Background: in a PP cabinet with acid fumes this upright wall parts the drum bay from the canister bay. y runs back from the cabinet's front face and z up from the floor.

Needed, 20 a year:
- It fills y = 15 to 660 and z = 195 to 1985, between front, sump floor and roof; 15 mm are free for its thickness.
- On the drum side it takes the ends of three 15 mm bearers, centred at y = 44, 332 and 620, up to z = 389, and of a 15 mm rear wall at y = 645 to 660.
- On the canister side it takes a floor (z = 610 to 625, loaded with 400 N), a ceiling (z = 1685 to 1695), a rear wall (y = 440 to 455, from z = 470 up) and a 15 mm pipe bracket (y = 330 to 345, z = 1525 to 1595).
- All these edges stand 3 mm in.
- Spills must cross at floor level, behind y = 265.
- Four leads cross in M12 glands at z = 1924.

Eight PP sheets end in this wall and three meet its edges, all in acid fumes. So that they can be welded, it is flame-retardant PP, routed from 15 mm sheet on both faces.

Each of the eight gets a groove 3 mm deep with 0.4 mm of play. Seven of them place their sheets without a jig, and the canister floor rests on a step as well as on its weld. The eighth, for the drum side's rear wall, is open at the partition's back edge: that sheet is clamped flush with the edge until it is tacked. No groove lies behind another, so 12 mm of wall remain behind each.

Two arches at the foot, 80 mm wide and 30 high, join the sump on both sides. They are centred at y = 410 and 540, between the second and third bearer and behind the limit of 265, so no bearer blocks them.

The four gland holes are tapped M12 straight into the sheet at a pitch of 36 mm, from y = 158 to 266. They need no nuts on the far side.

The model, in OpenSCAD:

```openscad
// Partition, drawn lying flat: x is the cabinet's y (back from its front face), y is its z (up from the floor),
// and z runs through the sheet from the drum side (0) to the canister side (15).

$fn = 96;

eps = 0.1;

function mid(pair) = (pair[0] + pair[1]) / 2;
function span(pair) = pair[1] - pair[0];
function about(centre, size) = [centre - size / 2, centre + size / 2];
function grown(pair, by) = [pair[0] - by, pair[1] + by];
function row(count, pitch, centre = 0) =
    [for (k = [0 : count - 1]) centre + (k - (count - 1) / 2) * pitch];
function grid(us, vs) = [for (u = us, v = vs) [u, v]];

HEIGHT = 2000;
WALL = 15;
THIN = 10;
HOUSING = 3;  // floors, inner walls and brackets stand so deep in grooves before they are welded
HOUSING_PLAY = 0.4;
CEILING = HEIGHT - WALL;
FRAME_Z = [130, 170];
SUMP_FLOOR = 25;
SUMP_Z = FRAME_Z[1] + SUMP_FLOOR;
BAY_WALL_Y = [645, 660];
FILL_WALL_Y = [440, 455];
FILL_FLOOR_Z = 625;
FILL_CEILING_Z = 1685;
FILL_SHELVES = [[FILL_FLOOR_Z - WALL, FILL_FLOOR_Z], [FILL_CEILING_Z, FILL_CEILING_Z + THIN]];
DRY_FLOOR_Z = [470, 485];
FILL_Y = [WALL, FILL_WALL_Y[0]];
HOUSED_FILL_Y = grown(FILL_Y, HOUSING);
DRUM_DECK_Y = 332;
BEARER_Y = row(3, 288, DRUM_DECK_Y);  // the outer two lie beyond the end rollers
LIMBER = 80;
LAP = 14;
DRUM_DOOR_Z = [436, 1826];
ROLLER_D = 50;
RAIL_DROP = 40;
SILL_CLEAR = 4;
DECK_Z = DRUM_DOOR_Z[0] + LAP + SILL_CLEAR;
BEARER_TOP = DECK_Z - ROLLER_D / 2 - RAIL_DROP;
FILL_LINE_Z = 1560;
// the fill line runs unbroken into the filling bay, where both nuts of its union are reached by the door
FILL_UNION_Y = [330, 330 + WALL];
UNION_BRACKET = 70;
LEAD_Z = 1924;
PARTITION_GLANDS = grid(row(4, 36, 212), [LEAD_Z]);

// A rectangle with corner radius r, extruded through zs.
module pad(xs, ys, zs, r = 0) {
    translate([mid(xs), mid(ys), zs[0]])
        linear_extrude(span(zs))
            offset(r = r)
                square([span(xs) - 2 * r, span(ys) - 2 * r], center = true);
}

module holes(d, points, zs) {
    for (p = points)
        translate([p[0], p[1], zs[0]])
            cylinder(d = d, h = span(zs));
}

module slot(length, width) {
    hull()
        for (side = [-1, 1])
            translate([side * (length - width) / 2, 0])
                circle(d = width);
}

// The groove in one face of a wall that places and carries the edge of another sheet. Its round ends run past that edge.
module housing(us, vs, face) {
    width = min(span(us), span(vs)) + HOUSING_PLAY;
    length = max(span(us), span(vs)) + HOUSING_PLAY;
    translate([mid(us), mid(vs), face - HOUSING])
        rotate(span(vs) > span(us) ? 90 : 0)
            linear_extrude(2 * HOUSING)
                slot(length + width, width);
}

// For the bay wall and the bearers under the drum.
module bay_housings(face) {
    housing(BAY_WALL_Y, [SUMP_Z, CEILING], face);
    for (y = BEARER_Y)
        housing(about(y, WALL), [SUMP_Z, BEARER_TOP], face);
}

// For the floor and the ceiling of the filling bay.
module fill_housings(us, face) {
    for (zs = FILL_SHELVES)
        housing(us, zs, face);
}

// Arches along the foot of a wall, which make the sump one room.
module limber_holes(places) {
    for (u = places)
        pad(about(u, LIMBER), about(SUMP_Z, 60), [-eps, WALL + eps], 15);
}

difference() {
    pad([WALL, BAY_WALL_Y[1]], [SUMP_Z, CEILING], [0, WALL]);
    limber_holes([410, 540]);
    bay_housings(0);
    fill_housings(HOUSED_FILL_Y, WALL);
    housing(FILL_WALL_Y, [DRY_FLOOR_Z[0], CEILING], WALL);
    housing(FILL_UNION_Y, about(FILL_LINE_Z, UNION_BRACKET), WALL);
    holes(12, PARTITION_GLANDS, [-eps, WALL + eps]);
}
```
